- Lowest layer of a clamped busway joint, between the earth contact plate and two steel housing tongues. Both sides are at earth potential.
- Datum: the joint's middle, at the tongues' upper face.
- Above: a copper plate, 133 × 184 × 3 mm, underside 6 mm up, with two 25 mm holes 52 mm either side of the middle. This part locates it, even slack.
- On that plate: 3 mm earth bars, from both ends. The empty slot is 2.8 mm high, and the next insulator's collars reach 1 mm down into it.
- Through the holes: 16 mm bolt sleeves.
- Below: tongues 2 mm thick, which must stop 33 mm from the middle. They may arrive 3 mm too high, pushed with up to 1,200 N. A clamping plate lies under them.
- Clamp force: 67 kN.
- The next insulator measures 184 × 236 mm.
- 1,200 a year, in a hot joint.

With earth on both sides, this layer has no voltage to hold off. It needs no creepage grooves and works as a spacer, a locator and a stop. Glass-filled polyester (BMC), compression moulded, forms all of that in one piece.

The copper plate lies in a recess 2 mm deep with 0.5 mm clearance. It stands 1 mm proud, so the bars touch copper and not the rim. Two 24 mm collars, 4 mm high, pass through its holes and reach 1 mm into the slot. They nearly meet the collars above, so a slack plate cannot escape.

Underneath, two ridges stop the tongues 33 mm from the middle. They are 1.6 mm high against 2 mm tongues, so they carry no clamp force. A 1,200 N push shears 6 × 184 mm² at about 1 MPa.

A 110 mm wide nose extends each end by 6 mm. It deepens the lead-in bevel from 1.5 to 4.5 mm, enough for a tongue 3 mm high.

The model, in CadQuery:

```python
"""Bottom insulator. Its upper face has a lead-in bevel, a recess for the copper splice plate and two collars; its underside takes the tongues."""

import cadquery as cq

END_X = 160  # the housing's end face, from the joint's middle
SHEET = 2
CAVITY_Z = 64
TONGUE = 127
DRAFT = 1.5
EARTH_T = 3
EARTH_SLOT = -53.5
INSULATOR_L, INSULATOR_W, INSULATOR_R, BEVEL_W, BEVEL = 184, 236, 3, 16, 1
RECESS = 2
COLLAR_D, COLLAR_GAP = 24, 1  # facing collars all but meet, so that no plate can leave them in the slack pack
SET_BACK = 0.4  # an empty slot closes by this much at most, and a full one puts all the force on its bars
RIDGE_X, RIDGE_W, RIDGE_H = END_X - TONGUE, 6, SHEET - SET_BACK
LEAD_IN = 1.5
NOSE_L, NOSE_W, NOSE_H = 6, 110, 5  # a nose at each end carries the lower bevel on to 4.5 deep
SPLICE_L = 133
SPLICE_W = 184
SPLICE_T = 3
SPLICE_R = 3
BOLTS = [(0, -52), (0, 52)]
SLEEVE_HOLE = 17

thick = EARTH_SLOT - EARTH_T / 2 - SPLICE_T + CAVITY_Z
parting = max(thick / 2, NOSE_H)
face = thick + RECESS  # top of the rim around the recess
rim = face - BEVEL - parting


def rounded(length, width, radius):
    return cq.Sketch().rect(length, width).vertices().fillet(radius).reset()


middle = cq.Workplane("XY", origin=(0, 0, parting))
outline = rounded(INSULATOR_L, INSULATOR_W, INSULATOR_R)
nose = rounded(INSULATOR_L + 2 * NOSE_L, NOSE_W, INSULATOR_R)

# plate and noses, drafted both ways from the parting plane
lower = middle.placeSketch(outline).extrude(-parting, taper=DRAFT)
upper = middle.placeSketch(outline).extrude(rim, taper=DRAFT)
land = rounded(INSULATOR_L - 2 * BEVEL_W, INSULATOR_W - 2 * BEVEL_W, INSULATOR_R)
land_wire = land.faces().val().outerWire().moved(cq.Location(cq.Vector(0, 0, face)))
bevel = cq.Solid.makeLoft([upper.faces(">Z").wires().val(), land_wire], True)
plate = (
    lower.union(upper)
    .union(cq.Workplane(obj=bevel))
    .union(middle.placeSketch(nose).extrude(-parting, taper=DRAFT))
    .union(middle.placeSketch(nose).extrude(rim, taper=DRAFT))
)

# bevels lead the tongues in; ridges stop them at the joint's length and keep the slack pressure plate level
ridges = (
    cq.Workplane("XY")
    .rarray(2 * RIDGE_X - RIDGE_W, 1, 2, 1)
    .rect(RIDGE_W, SPLICE_W)
    .extrude(-RIDGE_H, taper=DRAFT)
)
ramp = 2 * LEAD_IN + NOSE_L
end = INSULATOR_L / 2 + NOSE_L
lead_in = (
    cq.Workplane("XZ")
    .polyline([(end - ramp, 0), (end, -ramp / 2), (end + ramp, 0), (end, ramp / 2)])
    .close()
    .extrude(INSULATOR_W, both=True)
)
plate = plate.union(ridges).cut(lead_in).cut(lead_in.mirror("YZ"))

# recess for the splice plate, with its collars
recess = (
    cq.Workplane("XY", origin=(0, 0, face))
    .placeSketch(rounded(SPLICE_L + 1, SPLICE_W + 1, SPLICE_R))
    .extrude(-RECESS)
)
collars = (
    cq.Workplane("XY", origin=(0, 0, thick))
    .pushPoints(BOLTS)
    .circle(COLLAR_D / 2)
    .extrude(SPLICE_T + (EARTH_T - COLLAR_GAP) / 2, taper=DRAFT)
)
plate = plate.cut(recess).union(collars)

# sleeve holes widen both ways from the parting plane
for depth in (-(thick + SPLICE_T), thick + SPLICE_T):
    holes = middle.pushPoints(BOLTS).circle(SLEEVE_HOLE / 2).extrude(depth, taper=-DRAFT)
    plate = plate.cut(holes)

result = plate
```
